- Function: passes drive along a row of three equal gears between the front and rear wheels of a pool cleaner.
- Datum: gear's mid-plane, z outward from the frame.
- Meshes: wheel gear of 44 teeth, module 1.75, at 66.6 mm; next idler at 56.2 mm.
- The wheel's drum ends at z = -6.3 and its outer rim starts at z = 6.2; both overlap the gear.
- Journal: fixed, tapering from 10.2 mm at z = -15 to 9.8 mm at z = 6.
- Inboard stop: three webs between the journal and a tube round it, ending at z = -15.2. The tube itself ends at z = -6.2; its bore is at least 16.6 mm, and free down to the webs.
- Outboard stop: flat cover at z = 6.2.
- Load: 78 N at each of two opposite meshes at stall; 63 rpm, both ways.
- Water with sand; no grease.
- 300,000 a year.

The two centre distances both lead to 32 teeth. Moulded acetal runs on a plastic journal in water without grease.

The teeth are 10 mm wide and stay clear of drum and rim. At stall a tooth sees 78 / (10 x 1.75 x 0.36) = 12 MPa.

Both mesh forces push the same way, so the journal takes 156 N. The hub alone would give 11.8 mm of bearing. A 9 mm neck, 14.6 mm across, runs on into the tube and makes it 20.8 mm; the pressure is then 0.75 MPa, and the gear stands square. The bore tapers with the journal and keeps 0.2 mm of play along its length for sand.

A 2.5 mm web with six ribs on each face joins hub and toothed rim and keeps the sections thin, so that the gear shrinks evenly. The mould parts in the gear's mid-plane. A small peg beside the hub takes the gate, away from teeth and bore.

The model, in build123d:

```python
"""Idler. Spur gear with a ribbed web; its neck points to the frame."""

from math import acos, cos, degrees, pi, radians, sin, tan
from build123d import *

DRAFT = 0.6
LEAD_IN = 0.5
PLAY = 0.2                                  # wet plain bearings let sand through
PEG_R, PEG_D = 17.5, 3.4                    # the gate lies on this peg
SIDE_MODULE, SIDE_BACKLASH = 1.75, 0.3
IDLER_TEETH = 32
IDLER_X, IDLER_FACE, IDLER_HUB, JOURNAL_D = 125.3, 10, 11.8, 10
IDLER_NECK_D, IDLER_NECK = 14.6, 9          # the hub runs on into the thrust tube, so that the idler stands square
FRAME_OUT = 101.5


def polar(centre, radius, angle):
    return centre[0] + radius * cos(radians(angle)), centre[1] + radius * sin(radians(angle))


SLOPE = tan(radians(DRAFT))


def outline(points):
    """A face through corners (u, v) or (u, v, radius)."""
    ends = []
    for before, here, after in zip(points[-1:] + points[:-1], points, points[1:] + points[:1]):
        corner = Vector(*here[:2])
        if len(here) < 3:
            ends.append([corner])
            continue
        a, b = ((Vector(*p[:2]) - corner).normalized() for p in (before, after))
        half = acos(a.dot(b)) / 2
        leg = here[2] / tan(half)
        ends.append([corner + a * leg, corner + (a + b).normalized() * (here[2] / sin(half) - here[2]), corner + b * leg])
    edges = []
    for here, after in zip(ends, ends[1:] + ends[:1]):
        if len(here) == 3:
            edges.append(Edge.make_three_point_arc(*here))
        if (after[0] - here[-1]).length > 1e-6:
            edges.append(Edge.make_line(here[-1], after[0]))
    face = Face(Wire(edges))
    return face if face.normal_at().Z > 0 else -face


def turned(profile, at=(0, 0, 0)):
    """A round body from its (radius, height) profile."""
    return Solid.revolve(Plane.XZ * outline(profile), 360, Axis.Z).moved(Location(at))


def drafted(face, plane, depth, draft=DRAFT):
    """A prism that narrows away from its plane."""
    return Solid.extrude_taper(plane * face, plane.z_dir * depth, draft) if draft else Solid.extrude(plane * face, plane.z_dir * depth)


def peg(at, way, d, length, draft=DRAFT):
    """A boss or a cored hole that narrows along its way."""
    plane = Plane(at, z_dir=way)
    return Solid.make_cone(d / 2, d / 2 - length * tan(radians(draft)), length, plane) if draft else Solid.make_cylinder(d / 2, length, plane)


def rib(start, end, way, height, thick, trim=(0, 0)):
    """A drafted rib on the root line from start to end; trim shortens its tip at either end."""
    run, up = Vector(end) - Vector(start), Vector(way).normalized()
    side, lean = run.normalized().cross(up), height * SLOPE
    plane = Plane(Vector(start) - side * thick / 2, x_dir=run.normalized(), z_dir=side)
    return Solid.make_wedge(run.length, height, thick, max(trim[0], lean), lean, run.length - max(trim[1], lean), thick - lean, plane)


def gear(module, teeth, backlash, shift=0.0, tip=1.0, root=1.25, shrink=0.0):
    """A 20 degree involute spur gear, one tooth on +x; shrink takes the draft off all round."""
    pitch, pressure = module * teeth / 2, radians(20)
    base = pitch * cos(pressure)
    outer, inner = pitch + module * (tip + shift) - shrink, pitch - module * (root - shift) - shrink
    thick = module * (pi / 2 + 2 * shift * tan(pressure)) - backlash / 2 - 2 * shrink

    def half(radius):
        roll = acos(min(base / radius, 1))
        return degrees(thick / (2 * pitch) + tan(pressure) - pressure - tan(roll) + roll)

    low, edges = max(base, inner + 0.2 * module), []
    flank = [low, (low + outer) / 2, outer]
    for k in range(teeth):
        turn = k * 360 / teeth
        up, down = ([polar((0, 0), r, turn + way * half(r)) for r in flank] for way in (-1, 1))
        foot = half(low) + degrees(0.1 * module / inner)
        feet = [polar((0, 0), inner, a) for a in (turn - foot, turn + foot, turn + 360 / teeth - foot)]
        edges += [Edge.make_line(feet[0], up[0]), Edge.make_three_point_arc(*up), Edge.make_line(up[2], down[2]),
                  Edge.make_three_point_arc(*down[::-1]), Edge.make_line(down[0], feet[1]), Edge.make_line(feet[1], feet[2])]
    return Face(Wire(edges))


def journal_d(x):
    """An idler's journal tapers with the mould's draft."""
    return JOURNAL_D + 0.4 - 2 * SLOPE * (x - FRAME_OUT)


def idler_bore():
    """It tapers with its journal."""
    start, end = -IDLER_HUB / 2 - IDLER_NECK, IDLER_HUB / 2
    wide, narrow = ((journal_d(IDLER_X + z) + PLAY) / 2 for z in (start + LEAD_IN, end))
    return turned([(0, start), (wide + LEAD_IN, start), (wide, start + LEAD_IN), (narrow, end), (0, end)])


teeth, rim = gear(SIDE_MODULE, IDLER_TEETH, SIDE_BACKLASH), SIDE_MODULE * (IDLER_TEETH / 2 - 1.25) - 2.6
hub, web = JOURNAL_D / 2 + 3, 1.25
with BuildPart() as idler:
    add(drafted(teeth, Plane.XY, IDLER_FACE / 2))
    add(peg((0, 0, IDLER_FACE / 2), (0, 0, -1), 2 * rim, IDLER_FACE / 2 - web, 2), mode=Mode.SUBTRACT)
    add(peg((0, 0, 0), (0, 0, 1), 2 * hub, IDLER_HUB / 2, 1))
    add([rib((*polar((0, 0), hub - 1, a), web), (*polar((0, 0), rim + 1, a), web), (0, 0, 1), 2.8, 1.5) for a in range(0, 360, 60)])
    mirror(about=Plane.XY)
    add(peg((0, 0, -IDLER_HUB / 2), (0, 0, -1), IDLER_NECK_D, IDLER_NECK))
    add(idler_bore(), mode=Mode.SUBTRACT)
    add(peg((0, PEG_R, web), (0, 0, 1), PEG_D, IDLER_HUB / 2 - web, 1))

result = idler.part
```
